Cover one side of a painting robot's turning body, so that overspray stays out and the outside wipes clean with solvent. Datum: slewing axis x = 0, rearward positive; floor y = 0; mid-plane z = 0, outward positive.

- A frame plate has its outer face at z = 106 and its top at y = 836.
- A belt drive on it reaches z = 179, with pulleys of radius 63 at (60, 650) and 44 at (191, 403).
- Snap sockets in the plate, for ball studs, lie at (−128, 528), (218, 730) and (255, 568). Screws come up from below at y = 198, z = 119, x = −228 and 250.
- Panels 135 mm wide close the middle, upright at x = −368.5 and 372.5. The arm moves in the slot above them.
- An M5 earth stud goes through under the tail, at y = 240, z = 80.

The atmosphere is explosive. 150 a year.

At 150 a year a large, light skin suits thermoforming: one mould and a trimming jig. I use ABS with a wall of 3.4 mm. Solvent attacks bare ABS and it can hold a charge, so it gets a solvent-proof, static-dissipative paint. A 5.5 mm hole under the tail takes the earth stud that bonds this paint.

The outer side lies at z = 190, so its inside clears the belt drive by 7.6 mm, and by about 4 mm at the grooves. This side is flat where the ball studs' posts are bonded on. Bevels run from it to a band beside the slot, and the nose and tail lean by 3° there, so the sheet leaves the mould. The inner edge is trimmed at z = 68, 0.5 mm from the panels.

Below y = 338 the skirt draws in towards the screws, which hold it by tapped aluminium blocks bonded inside. Four grooves, 3.5 mm deep and 40 mm apart, stiffen the large side along its length. Edges are rounded to 14 mm for wiping.

The part in CadQuery (millimetres):

```python
"""Right shell. Its outward side faces -Z here, so every z of the brief is negative."""

import math
import cadquery as cq

CLEAR = {3: 3.4, 4: 4.5, 5: 5.5, 6: 6.6, 8: 9, 10: 11, 12: 13.5, 16: 18}
BAND = [(-354, 486), (-250, 582), (-122, 695), (4, 793), (103, 839), (181, 853), (256, 843), (312, 810), (338, 757), (351, 629), (358, 486)]
SIDE_FACE = [(-254, 486), (-150, 577), (-46, 669), (32, 734), (98, 768), (165, 779), (220, 768), (253, 740), (272, 685), (291, 574), (301, 486)]
SLOT_HALF, BAND_HALF, SIDE_HALF, SHELL_WALL, SHELL_EDGE, SHELL_DRAFT = 68, 84, 176, 3.4, 14, 3
WAIST, HEM, HEM_HALF, HEM_X = 338, 199, 119, (-250, 312)
GROOVE_TOP, GROOVE_PITCH, GROOVES, GROOVE_DEPTH, GROOVE_FLANK, GROOVE_HEIGHT = 484, 40, 4, 3.5, 8, 22
SHELL_STUD = (240, 80)

SHELL_STEPS = [0, 3, 6.5, 9.8, 12.2, 14, 15.7, 17.2, 18.7, 21.5, 24.5]  # where each outline point lies along its spline


def shell_curve(points, grow=0.0):
    """The top outline of the core, moved outward; its ends stay over the upright nose and tail."""
    curve = cq.Edge.makeSpline([cq.Vector(*p) for p in points], parameters=SHELL_STEPS)
    ways = [curve.tangentAt(step, mode="parameter") for step in SHELL_STEPS]
    moved = [cq.Vector(*p) + cq.Vector(-way.y, way.x) * grow for p, way in zip(points, ways)]
    for k, outward in ((0, -1), (-1, 1)):
        moved[k] = cq.Vector(points[k][0] + outward * grow, points[k][1] + grow * (1 - abs(ways[k].y)) / abs(ways[k].x))
    return cq.Edge.makeSpline(moved, parameters=SHELL_STEPS)


def shell_section(points, grow, z):
    curve = shell_curve(points, grow)
    nose, tail = curve.startPoint(), curve.endPoint()
    skirt = cq.Wire.makePolygon([tail, cq.Vector(tail.x, HEM - 40), cq.Vector(nose.x, HEM - 40), nose])
    return cq.Wire.assembleEdges([curve, *skirt.Edges()]).moved(cq.Location(cq.Vector(0, 0, z)))


def skirt_planes():
    """The five facets under the waist, with their normals outward."""
    lean = math.tan(math.radians(SHELL_DRAFT)) * 20
    nose, tail = cq.Vector(BAND[0][0], WAIST, BAND_HALF), cq.Vector(BAND[-1][0], WAIST, BAND_HALF)
    front, rear = cq.Vector(SIDE_FACE[0][0], WAIST, SIDE_HALF), cq.Vector(SIDE_FACE[-1][0], WAIST, SIDE_HALF)
    toe, heel = (cq.Vector(x, HEM, HEM_HALF) for x in HEM_X)
    facets = [
        (nose, nose + cq.Vector(-lean, 0, -20), toe),
        (nose, toe, front),
        (front, toe, rear),
        (rear, heel, tail),
        (tail, heel, tail + cq.Vector(lean, 0, -20)),
    ]
    return [cq.Plane(a, b - a, (b - a).cross(c - a)) for a, b, c in facets]


def shell_core():
    """Lip, bevel, side face and skirt, running on past the trim lines."""
    flare = 30 * math.tan(math.radians(SHELL_DRAFT))
    sections = [
        shell_section(BAND, flare, BAND_HALF - 30),
        shell_section(BAND, 0, BAND_HALF),
        shell_section(SIDE_FACE, 0, SIDE_HALF),
    ]
    core = cq.Workplane(obj=cq.Solid.makeLoft(sections, True))
    for plane in skirt_planes():
        core = core.cut(cq.Workplane(plane).rect(3000, 3000).extrude(1000))
    return core.solids()


def groove(level, inset):
    """One groove round the waist, with a steep upper flank and a long lower one."""
    def plan(y, depth):
        skin, ends = SHELL_EDGE - depth, []
        for band, side in ((BAND[0][0], SIDE_FACE[0][0]), (BAND[-1][0], SIDE_FACE[-1][0])):
            run, rise = band - side, SIDE_HALF - BAND_HALF
            lift = skin * math.hypot(run, rise) / abs(run)
            ends.append([(side + run * (lift - skin) / rise, SIDE_HALF + skin), (side + run * 1.4, SIDE_HALF - rise * 1.4 + lift), (side + run * 1.4, 0)])
        return cq.Wire.makePolygon([cq.Vector(x, y, z) for x, z in ends[0][::-1] + ends[1]], close=True)

    steep, long = GROOVE_DEPTH / GROOVE_FLANK, GROOVE_DEPTH / (GROOVE_HEIGHT - GROOVE_FLANK)
    upper, lower = (inset * (math.hypot(1, slope) - 1) for slope in (steep, long))
    valley = (long * GROOVE_HEIGHT + lower - upper) / (steep + long)
    rows = [(level + (1 + upper) / steep, -1), (level - valley, steep * valley + upper), (level - GROOVE_HEIGHT - (1 + lower) / long, -1)]
    inside = cq.Solid.makeLoft([plan(y, depth + inset) for y, depth in rows], True)
    return (
        cq.Workplane("XY", origin=(0, rows[-1][0], BAND_HALF - 24))
        .box(2 * (BAND[-1][0] + 20), rows[0][0] - rows[-1][0], 150, centered=(True, False, False))
        .cut(cq.Workplane(obj=inside))
    )


def shell_body(inset=0):
    """The solid under a shell's outer face, or under its inner one."""
    skins = shell_core().shell(SHELL_EDGE - inset).shells().vals()
    outer = max(skins, key=lambda skin: skin.Area())
    body = cq.Workplane(obj=cq.Solid.makeSolid(outer))
    for k in range(GROOVES):
        body = body.cut(groove(GROOVE_TOP - k * GROOVE_PITCH, inset))
    return body


def shell_stud():
    """Where an earth stud goes through a shell, under its tail"""
    facet, (y, z) = skirt_planes()[-1], SHELL_STUD
    outward = facet.zDir
    origin = facet.origin + outward * SHELL_EDGE
    x = origin.x - ((y - origin.y) * outward.y + (z - origin.z) * outward.z) / outward.x
    return cq.Plane(cq.Vector(x, y, z), cq.Vector(0, 0, 1).cross(outward), outward)


def make_left_shell():
    # Under a solvent-proof, static-dissipative two-pack paint, into which the earth stud's toothed washer bites
    trim = cq.Workplane("XY", origin=(0, HEM, SLOT_HALF)).box(900, 800, 200, centered=(True, False, False))
    stud_hole = cq.Workplane(shell_stud()).workplane(offset=1).circle(CLEAR[5] / 2).extrude(-(SHELL_WALL + 2))
    return shell_body().intersect(trim).cut(shell_body(SHELL_WALL)).cut(stud_hole)


result = make_left_shell().mirror("XY")
```
